Coolant mist must stay out of a belt room that is shut by a cast cover on a robot's forearm. The cover's rim has a 6 mm wall; its outline has round ends of radius 100 at x 605 and 104 at x 1,205 along the forearm, joined by inward arcs of 7 m radius. Spacer rings, 9 across and 2 thick, sit on eight M5 screws at x 620, 786, 940 and 1,090, 86 either side of the centre line, and hold the two metal faces 2 mm apart; 300 seals are needed a year, and each must survive the cover being taken off for belt service.

The gap is fixed at 2 mm, so the seal has to be soft enough to fill it without lifting the cover. It is closed-cell foam, 3 mm thick when free and pressed to two thirds.

A laser cuts it in one piece from sheet, so there are no joints to leak, and no cutting die is needed. The band follows the cover's outline and is 7 wide, which covers the 6 mm wall with a little to spare for misplacing.

Round each screw the band grows into a 17 mm disc with a 9 mm hole. The spacer ring sits in that hole, so the foam is located by the rings and leaves at least 3.5 mm of seal around each. The rings carry the screws' force and the foam only its own squeeze, which lets it recover when the cover comes off.

The part in CadQuery (millimetres):

```python
"""Cover gasket."""

import math
import cadquery as cq

FOREARM_LENGTH = 1205  # along axis 4 to the wrist centre
FOAM, SPACER = 3, (9, 5.3, 2)  # spacers round the screws leave a foam gasket two thirds of its thickness
COVER_REAR, COVER_RIM, COVER_WAIST = 605, (100, 104), 7000  # radii at the rear and the front, and of the waist between them
COVER_SCREWS = [(x, z) for x in (620, 786, 940, 1090) for z in (-86, 86)]


def cover_outline(grow=0, rear=COVER_REAR, radii=COVER_RIM):
    """Two round ends, joined by a shallow waist."""
    (back, front), span = radii, FOREARM_LENGTH - rear
    along = (span ** 2 + (COVER_WAIST + back) ** 2 - (COVER_WAIST + front) ** 2) / 2 / span
    centre = cq.Vector(rear + along, math.sqrt((COVER_WAIST + back) ** 2 - along ** 2))
    a, b, c = (centre + (cq.Vector(x, 0) - centre).normalized() * (COVER_WAIST - grow) for x in (rear, rear + span / 2, FOREARM_LENGTH))
    return (
        cq.Workplane("XY")
        .moveTo(a.x, a.y)
        .threePointArc((rear - back - grow, 0), (a.x, -a.y))
        .threePointArc((b.x, -b.y), (c.x, -c.y))
        .threePointArc((FOREARM_LENGTH + front + grow, 0), (c.x, c.y))
        .threePointArc((b.x, b.y), (a.x, a.y))
        .close()
    )


pads = (
    cq.Workplane("XY")
    .pushPoints([(x, y + math.copysign(0.5, y)) for x, y in COVER_SCREWS])
    .circle(8.5)
    .extrude(FOAM)
)
holes = cq.Workplane("XY").pushPoints(COVER_SCREWS).circle(SPACER[0] / 2).extrude(FOAM)

gasket = (
    cover_outline(0).extrude(FOAM)
    .cut(cover_outline(-7).extrude(FOAM))
    .union(pads)
    .cut(holes)
)

result = gasket
```
